- Presses a roller against a toothed wheel, so that a switch shaft snaps into its positions. Distances run from the roller's axis, away from the wheel.
- Roller: steel, 6 mm in diameter, 5.4 long, with 2.2 mm pivots, 8.6 mm over both. It must turn freely and drop in without tools.
- Spring: 9.5 mm outside, 8.3 mean; its seat is at 4.5 mm. 34 N at rest, 67 N at full travel.
- Guide: a channel 15 mm wide and 10 mm high, closed by a wall at 22.5 mm. Travel towards that wall is 5.8 mm.
- The wheel is nearly as high as the guide, so only the roller may touch its teeth.
- Greased, in a sealed box down to -25 °C.
- 100,000 a year.

The slider rubs in a plastic guide under a modest load, which suits plain polyamide, moulded along the line of travel.

A long body resists cocking when a tooth pushes the roller sideways. It is 14.5 mm long, 14.6 wide and 9.7 high, and at full travel its end stops 0.7 mm short of the wall.

The roller lies in a fork whose 2.3 mm slots open towards the wheel, so it simply drops in and grease holds it during assembly. Each cheek is about 1.45 mm thick; 67 N on two pivots gives 67 / (2 x 1.45 x 2.2) = 10.5 MPa. The cheeks taper to 4.4 mm at the nose. Their corners are then 2.5 mm from the axis, inside the roller's 3 mm radius, and miss the teeth.

The spring's slot is 10.1 mm wide and open above and below. The coil's mean radius of 4.15 mm lies outside the middle of each side of the roller's pocket, so its force passes mainly into the material round the pocket, not the 1.2 mm web.

CAD program (build123d, mm):

```python
"""Detent slider."""

from build123d import *

DRAFT = 0.5
PLAY = 0.2
CUT = Mode.SUBTRACT
BLOCK_Y = 68
RIB = 2
DETENT_FLOOR = 2.5
DETENT_H = 12.5
INSIDE = BLOCK_Y / 2 - RIB
NOTCH_R = 9.5
WHEEL_H = DETENT_H - DETENT_FLOOR - PLAY
ROLLER_D, ROLLER_L, PIVOT_D, PIVOT_L = 6, 5.4, 2.2, 8.6
SLIDER_W, SLIDER_H, SLIDER_L, SLIDER_SHOULDER, NOSE_BACK = 14.6, WHEEL_H - 0.1, 16, 1.5, 4.5
DETENT_SPRING = {"wire": 1.2, "outer": 9.5, "active_coils": 6.5, "free_length": 24, "fitted_length": INSIDE - NOTCH_R - NOSE_BACK}


def drafted(z0, z1, size, at=((0, 0),), taper=DRAFT, mode=Mode.ADD):
    """Extrudes a circle (d), a rounded rectangle (l, w, r) or a sketch from z0 to z1, narrowing on its way."""
    with BuildPart() as prism:
        with BuildSketch(Plane.XY.offset(z0)):
            if isinstance(size, Sketch):
                add(size)
            elif isinstance(size, tuple):
                RectangleRounded(*size)
            else:
                Circle(size / 2)
        extrude(amount=z1 - z0)
        if taper:
            draft(prism.faces().filter_by(Plane.XY, reverse=True), Plane((0, 0, z0), z_dir=(0, 0, z1 - z0)), taper)
    with Locations(*at):
        add(prism.part, mode=mode)


with BuildPart() as slider:
    with BuildSketch(Plane.XZ):
        Polygon((-2.2, -1.2), (2.2, -1.2), (3.6, SLIDER_SHOULDER), (-3.6, SLIDER_SHOULDER), align=None)
        with Locations((0, -1)):
            SlotCenterToCenter(2, PIVOT_D + 0.1, rotation=90, mode=CUT)
    extrude(amount=PIVOT_L / 2, both=True)
    drafted(SLIDER_SHOULDER, SLIDER_L, (SLIDER_W, SLIDER_H, 0.5))
    drafted(-2, ROLLER_D / 2 + 0.3, (ROLLER_D + 0.8, ROLLER_L + 0.3, 0.2), mode=CUT)
    drafted(SLIDER_L, NOSE_BACK, (DETENT_SPRING["outer"] + 3 * PLAY, SLIDER_W, 0.3), mode=CUT)

result = slider.part
```
